Covers one bank of two cylinders on a refrigeration compressor and keeps suction gas apart from discharge gas. Positions (u, v) are in mm from the point on the valve plate midway between the two cylinders' axes.

- Plate: 170 mm long, from v = −59 to 69.
- M10 bolts: (0, −45), (±51, −45), (±70, −7), (±67, 34), (±27.5, 41).
- Suction gas rises through a 25 mm hole at (0, 49) and leaves by 11 mm ports at u = ±23.5 and ±38.5, v = 14.
- Discharge gas comes from 9 mm ports at u = ±21 and ±41, v = −12, and leaves by a 15 mm hole at (48, 37) or (−48, 37), depending on the bank.
- Reed stops and screws stand up to 6.3 mm above the plate, from v = −48 to −6.
- Height above the plate: 45 mm at most.
- 28 bar discharge, 19 bar suction; burst test at three times that.
- Both pressures must be measurable.
- 12,000 a year, one design for both banks.

One shape serves both banks if it is symmetrical about v, so the discharge chamber reaches both 15 mm holes. It wraps round a T-shaped suction chamber that joins the 25 mm inlet to the four suction ports. A 6 mm web at the gasket face parts them.

Even if 28 bar filled the whole outline, under 19,000 mm², each of the nine bolts would carry only 5.9 kN.

Grey iron is sand cast as an open shell, with chambers drafted 2 degrees so that they draw without cores. The head is 31.5 mm high with an 8.5 mm roof. A sunk diamond pad, 24 mm high with a 7.5 mm roof, seats the two inner bolts; in the sunk floor round it the roof is only about 6 mm.

Two Rp 1/8 gauge ports enter at one end. The low-pressure one crosses the discharge chamber inside a cast bridge, by a 4 mm hole.

The corner between roof and bolt boss has the least margin. The burst test must confirm it.

The model, in CadQuery:

```python
"""Cylinder head."""

import math

import cadquery as cq

RP8 = (9.728, 0.907)
DECK_SHAPE = [(0, 72, 20), (36, 51, 8), (81, 51, 16), (85, 10, 60), (85, -44, 14), (65, -59, 14)]
HEAD_SHAPE = [(0, 70, 18), (35, 49.5, 6), (77, 49.5, 15), (80, 10, 60), (80, -41, 15), (62, -55, 15)]
RIM_BOLTS = [(0, -45), *((s * u, v) for s in (-1, 1) for u, v in ((51, -45), (70, -7), (67, 34)))]
PAD_BOLTS = [(-27.5, 41), (27.5, 41)]
HEAD_BOLTS = RIM_BOLTS + PAD_BOLTS
HEAD_H = 31.5
HEAD_PAD_H = 24
HEAD_STOCK = 1.5
PLUG_V = (11, -25)
PLUG_Z = 16
PLUG_U = 84
HEAD_PAD = [(0, 18, 6), (48, 41, 10), (0, 68, 14)]


def turns(corners):
    """Each corner's point, the directions into and out of it, and its radius."""
    points = [cq.Vector(*c[:2]) for c in corners]
    for i, p in enumerate(points):
        into = (p - points[i - 1]).normalized()
        out = (points[(i + 1) % len(points)] - p).normalized()
        yield p, into, out, corners[i][2] if len(corners[i]) > 2 else 0


def outline(corners, plane="XY", offset=0):
    """A closed wire through corners (a, b) or (a, b, radius)."""
    line = cq.Workplane(plane).workplane(offset=offset)
    for i, (p, into, out, r) in enumerate(turns(corners)):
        half = into.getAngle(out) / 2
        back = r * math.tan(half)
        start = p - into * back
        line = line.lineTo(start.x, start.y) if i else line.moveTo(start.x, start.y)
        if r:
            middle = p + (out - into).normalized() * (r / math.cos(half) - r)
            line = line.threePointArc(middle, p + out * back)
    return line.close()


def mirrored(corners):
    """The corners on both sides of x = 0, anticlockwise."""
    both = [*corners, *((-c[0], *c[1:]) for c in reversed(corners) if c[0])]
    area = sum(a[0] * b[1] - b[0] * a[1] for a, b in zip(both, both[1:] + both[:1]))
    return both if area > 0 else both[::-1]


def inset(corners, d):
    """Anticlockwise corners with every side moved in by d, or out if d is negative."""
    moved = []
    for p, into, out, r in turns(corners):
        turn = into.cross(out).z
        q = p + (out - into) * (d / turn)
        if r:
            r = r - d if turn > 0 else r + d
        moved.append((q.x, q.y, r))
    return moved


def around_posts(wire, d):
    """The wire led round the posts of the rim bolts, which are d thicker than at the gasket face."""
    radius = 9.5 + d
    centres = [cq.Vector(*p) for p in RIM_BOLTS]
    posts = [cq.Face.makeFromWires(cq.Wire.makeCircle(radius, c, cq.Vector(0, 0, 1))) for c in centres]
    face = cq.Face.makeFromWires(wire).cut(*posts).clean().Faces()[0]
    sharp = [v for v in face.Vertices() if any(abs((v.Center() - c).Length - radius) < 0.01 for c in centres)]
    return cq.Wire.assembleEdges(face.fillet2D(3 - d, sharp).outerWire().Edges())


def drafted(corners, z0, z1, angle, posts=False):
    """A block from z0 to z1 with walls that lean in by angle."""
    wires = []
    for z in (z0, z1):
        d = (z - z0) * math.tan(math.radians(angle))
        wire = outline(inset(corners, d)).val()
        if posts:
            wire = around_posts(wire, d)
        wires.append(wire.translate(cq.Vector(0, 0, z)))
    return cq.Workplane(obj=cq.Solid.makeLoft(wires, True))


def tap_drill(thread):
    return round(thread[0] - thread[1], 1)


def drilled(d, deep, point=140):
    """A hole down from z = 0 that ends in the drill's point."""
    tip = deep + d / 2 / math.tan(math.radians(point / 2))
    return (
        cq.Workplane("XZ")
        .polyline([(0, 0), (d / 2, 0), (d / 2, -deep), (0, -tip)])
        .close()
        .revolve(360, (0, 0, 0), (0, 1, 0))
    )


def drill_depth(thread, deep):
    return deep + 2 * thread[1]


def tapped(thread, deep, through=None):
    thread_room = cq.Workplane("XY").circle(thread[0] / 2).extrude(-deep)
    return drilled(tap_drill(thread), through or drill_depth(thread, deep)).union(thread_room)


def head_casting():
    s, top = HEAD_STOCK, HEAD_H + HEAD_STOCK
    sunk = mirrored([(0, 14), (8, 9, 2), (47, 30, 12), (47, 90)])
    casting = outline(mirrored(HEAD_SHAPE), offset=-s).extrude(top + s, taper=2)
    casting = casting.faces(">Z").edges().fillet(11)
    post = cq.Solid.makeCone(12.2, 11, top + s, cq.Vector(0, 0, -s), cq.Vector(0, 0, 1))
    casting = casting.union(cq.Workplane("XY").pushPoints(RIM_BOLTS).eachpoint(lambda loc: post.moved(loc)))
    for v in PLUG_V:  # port bosses at both ends
        boss = [(v - 13, 0), (v + 13, 0), (v + 12, PLUG_Z + 12, 11.5), (v - 12, PLUG_Z + 12, 11.5)]
        casting = casting.union(outline(boss, "YZ").extrude(90, both=True))
    casting = casting.intersect(outline(mirrored(DECK_SHAPE), offset=-s).extrude(top + s, taper=2))
    casting = casting.union(outline(mirrored(DECK_SHAPE), offset=-s).extrude(3.5 + s, taper=2))
    # sunk diamond pad
    casting = casting.cut(drafted(sunk, HEAD_PAD_H - 1.5, top + 1, -25))
    return casting.union(outline(mirrored(HEAD_PAD), offset=10).extrude(HEAD_PAD_H + s - 10, taper=2))


def head_chambers():
    """The suction chamber and the discharge chamber round it.

    Lower under the pad, and with a bridge for the low-pressure port.
    """
    suction = drafted(
        mirrored([(46, 4, 7), (46, 20, 7), (16, 30, 5), (16, 53, 8), (0, 64, 10)]),
        -HEAD_STOCK, HEAD_H - 8.5, 2,
    )
    discharge = drafted(
        mirrored([(52, -2, 12), (52, 24, 10), (39, 29, 4), (39, 45, 6), (56, 45, 5), (61, 32), (73, 29), (73, -35, 8), (55, -43), (47, -49)]),
        -HEAD_STOCK, HEAD_H - 8.5, 2, posts=True,
    )
    under_pad = drafted([(0, 1, 20), (54, 29, 12), (54, 90), (-54, 90), (-54, 29, 12)], HEAD_PAD_H - 7.5, HEAD_H, -25)
    bridge = outline(
        [(PLUG_V[0] - 8, PLUG_Z - 8, 7), (PLUG_V[0] + 8, PLUG_Z - 8, 7), (PLUG_V[0] + 9, HEAD_H), (PLUG_V[0] - 9, HEAD_H)],
        "YZ", 44,
    ).extrude(35)
    return [suction.cut(under_pad), discharge.cut(under_pad).cut(bridge)]


head = head_casting()
for chamber in head_chambers():
    head = head.cut(chamber)
head = head.intersect(cq.Workplane("XY").box(200, 200, HEAD_H, centered=(True, True, False)))
head = head.cut(outline(mirrored(HEAD_PAD), offset=HEAD_PAD_H).extrude(3))
head = head.cut(cq.Workplane("XY").pushPoints(HEAD_BOLTS).circle(5.5).extrude(HEAD_H + 1))
ports = [tapped(RP8, 10).union(drilled(4, 42)), tapped(RP8, 10, 15)]
for v, port in zip(PLUG_V, ports):
    head = head.cut(port.rotate((0, 0, 0), (0, 1, 0), 90).translate((PLUG_U + 1, v, PLUG_Z)))

result = head
```
